Behind a carrier's load bed stands a hoop of 30 mm square tube. A member across it has two jobs: to stop the load sliding back, and to hold the top of an electronics cabinet. The datum is the middle of its rear face.

- The hoop's posts are 720 mm apart, inside to inside, and 30 mm deep. The joint is permanent. The member must not reach further into the bed than the posts.
- The cabinet, about 8 kg, lies flat against the rear face. Its two upper M5 screws are 125 to each side and 15 above; they are driven from inside the cabinet, with no hand on the bed's side.
- An antenna lead passes into the cabinet 60 to the left, seen from behind, and 30 above, in a grommet for a 12 mm hole.
- On a 30% climb, 300 kg leans on it with 850 N, over a 600 mm wide crate.
- 150 a year, for outdoor use.

The leaning crate governs; the cabinet weighs little beside it. With 425 N at each post and the push spread over 600 mm, the bending in the middle is 425 x (360 - 150) mm = 89 N m. Flat 2 mm sheet, 100 high, would see over 1,300 MPa. Folding a 22 mm flange along both edges brings that to about 165 MPa, within S235's 235.

So the piece is a shallow channel, 720 x 100 x 22, laser-cut and bent twice, then welded between the posts. The flanges point into the bed and stay 8 mm behind the posts' front. That leaves the rear face flat for the cabinet.

Nobody can hold a nut on the bed's side, so two 6.4 mm holes take self-clinching M5 nuts. One 12 mm hole passes the lead. All three lie in the web, clear of the highly stressed flange tips.

CAD program (FreeCAD, mm):

```python
"""Rear cross plate.

The origin is the middle of the rear face; x runs to the left as seen from behind, y upward, and z into the bed.
"""

import FreeCAD as App
import Part
from FreeCAD import Vector

HULL_TOP = 427
SHEET = 2
RAIL = 40
BED_FLOOR_T = 1
TUBE = 30
BED_X = 390
BED_Z = HULL_TOP + RAIL + BED_FLOOR_T
CROSS_Z, CROSS_H, CROSS_DEEP = 675, 100, 22
DUCT_Z = 713
ENTRY_X = 60
CABINET_SCREWS = [(x, z) for x in (-125, 125) for z in (BED_Z + TUBE / 2, CROSS_Z + 15)]
ENTRY_Z = DUCT_Z - 8
CLINCH_HOLE = {3: 4.2, 4: 5.4, 5: 6.4}
CABLE_HOLE = 12
Z = Vector(0, 0, 1)


def channel(width, deep, t, length):
    """A folded channel along x with its web on z = 0, inside radius t."""
    w = width / 2
    section = [(-w, deep), (-w, 0), (w, 0), (w, deep), (w - t, deep), (w - t, t), (t - w, t), (t - w, deep)]
    points = [Vector(-length / 2, y, z) for y, z in section]
    shape = Part.Face(Part.makePolygon(points + points[:1])).extrude(Vector(length, 0, 0))
    for z, r in ((0, 2 * t), (t, t)):
        bends = [e for e in shape.Edges if e.BoundBox.XLength > length / 2 and abs(e.CenterOfMass.z - z) < 1e-4]
        shape = shape.makeFillet(r, bends)
    return shape


def drill(shape, d, depth, way, *points):
    """Round holes from each point along way."""
    return shape.cut([Part.makeCylinder(d / 2, depth, Vector(*p), way) for p in points])


def cross_plate():
    return channel(CROSS_H, CROSS_DEEP, SHEET, 2 * (BED_X - TUBE))


part = cross_plate()
part = drill(part, CLINCH_HOLE[5], SHEET, Z, *[(x, z - CROSS_Z, 0) for x, z in CABINET_SCREWS[1::2]])
part = drill(part, CABLE_HOLE, SHEET, Z, (ENTRY_X, ENTRY_Z - CROSS_Z, 0))

result = part
Part.show(result)
```
